The upper body of a delivery cart needs a smooth wall all round, between a bottom plate and the load deck.

Datum: the bottom plate's underside, in the middle of the cart; x forward, y left.

- The 2 mm aluminium bottom plate is 700 x 466 mm, with corners of R33. Each end is flat for 120 mm in the middle and bowed at R998 beside that.
- A flat ring of the same outline sits inside the wall, its top at z = 103. It carries the deck's seal.
- The deck's top is at z = 110, and the wall must end flush with it.
- A camera, 84 x 21 mm with round ends, looks out flush at the front, its middle at z = 15.5.
- Spills gather on the ring, in the gap round the deck, and must run out on the left.
- The wall is in full view, and hands and cartons touch its rims.
- 300 a year; no money for large tools.

At 300 a year without large tools, the wall is one strip of 2 mm 5052 aluminium. It is laser-cut flat with its openings, rolled to the outline and welded shut at the rear, where the seam shows least. The same alloy family as the bottom plate lets the two be welded and painted together.

Outside it measures 704 x 470 mm, with R35 corners. It starts at z = 1, so its lower rim leaves a 1 mm step against the plate's edge for the corner weld. From there it rises 109 mm to the deck's top.

The camera's opening is 85 x 22 mm, which leaves 0.5 mm all round. It lies inside the flat 120 mm of the front, so the camera can sit flush.

Two drain slots, 16 x 3 mm, lie 500 mm apart in the left side. Their lower edges are level with the ring's top, so no water stands behind a lip. Cut square, the rims would be sharp to the hands: before painting, both edges of the upper rim and the outer edges of the openings get a 0.3 mm chamfer. It widens the camera's gap to 0.8 mm at the outer face. The lower rim stays square for the corner weld, and its edge is broken when that weld is dressed.

The model, in build123d:

```python
"""Upper band. Its lower rim is at z = 0, 1 above the datum; the heights named _Z count from the floor."""

from math import cos, radians, sin
from build123d import *

LENGTH, WIDTH = 704, 470
CORNER_R = 35
BOW_R, BOW_ANGLE, BOW_FLAT = 1000, 8, 60  # both ends are bowed beside a flat middle
SOFFIT_Z = 262
DECK_Z = 372
SKIN = 2  # the wall and the bottom plate
WELD_STEP = 1  # the upper band ends short of its plate, for the corner weld
SEAM = 0.2
EDGE_BREAK = 0.3  # chamfer on the cut edges that a hand meets
DECK_T = 3
GASKET_FITTED = 4
DRAIN, DRAIN_PITCH = (16, 3), 500  # they empty the gap round the deck to the left
FRAME_TOP = DECK_Z - DECK_T
SILL_Z = FRAME_TOP - GASKET_FITTED
CAMERA_W, CAMERA_H, CAMERA_Z = 84, 21, 277.5


def grid(size, centre=(0, 0)):
    """The four corners of a hole pattern."""
    return [(centre[0] + i * size[0] / 2, centre[1] + j * size[1] / 2) for i in (-1, 1) for j in (-1, 1)]


def pair(pitch):
    return [(-pitch / 2, 0), (pitch / 2, 0)]


def plan(inset=0):
    """The body's outline from above."""
    a, corner_y = radians(BOW_ANGLE), WIDTH / 2 - CORNER_R
    out, along = Vector(cos(a), sin(a)), Vector(-sin(a), cos(a))
    bow = Vector(LENGTH / 2 - BOW_R, BOW_FLAT)
    straight = (corner_y - BOW_FLAT - (BOW_R - CORNER_R) * sin(a)) / cos(a)
    corner = bow + out * (BOW_R - CORNER_R) + along * straight
    quarter = [Vector(LENGTH / 2 - inset, BOW_FLAT), bow + out * (BOW_R - inset), corner + out * (CORNER_R - inset), corner + Vector(0, CORNER_R - inset)]
    with BuildSketch() as outline:
        with BuildLine():
            for i, j in grid((2, 2)):
                p = [(i * v.X, j * v.Y) for v in quarter]
                RadiusArc(p[0], p[1], -i * j * (BOW_R - inset))
                Line(p[1], p[2])
                RadiusArc(p[2], p[3], -i * j * (CORNER_R - inset))
                if i == j:
                    Line(p[0], (p[0][0], -p[0][1]))
                    Line(p[3], (-p[3][0], p[3][1]))
        make_face()
    return outline.sketch


def band_section():
    """A strip rolled to the body's outline, with its welded seam at the rear."""
    with BuildSketch() as ring:
        add(plan())
        add(plan(SKIN), mode=Mode.SUBTRACT)
        with Locations((-LENGTH / 2, 0)):
            Rectangle(4 * SKIN, SEAM, mode=Mode.SUBTRACT)
    return ring.sketch


with BuildPart() as band:
    extrude(band_section(), DECK_Z - SOFFIT_Z - WELD_STEP, dir=(0, 0, 1))
    with BuildSketch(Plane.YZ):
        with Locations((0, CAMERA_Z - SOFFIT_Z - WELD_STEP)):
            SlotOverall(CAMERA_W + 1, CAMERA_H + 1)
    extrude(amount=LENGTH, mode=Mode.SUBTRACT)
    with BuildSketch(Plane.XZ), Locations((0, SILL_Z + DRAIN[1] / 2 - SOFFIT_Z - WELD_STEP)), Locations(pair(DRAIN_PITCH)):
        SlotOverall(*DRAIN)
    extrude(amount=-WIDTH, mode=Mode.SUBTRACT)
    front, left, top = (band.faces().sort_by(way)[-1] for way in (Axis.X, Axis.Y, Axis.Z))
    rim = [e for e in top.edges() if e.length > 2 * SKIN]  # without the seam's short ends
    openings = [e for face in (front, left) for wire in face.inner_wires() for e in wire.edges()]
    chamfer(rim + openings, EDGE_BREAK)

result = band.part
```
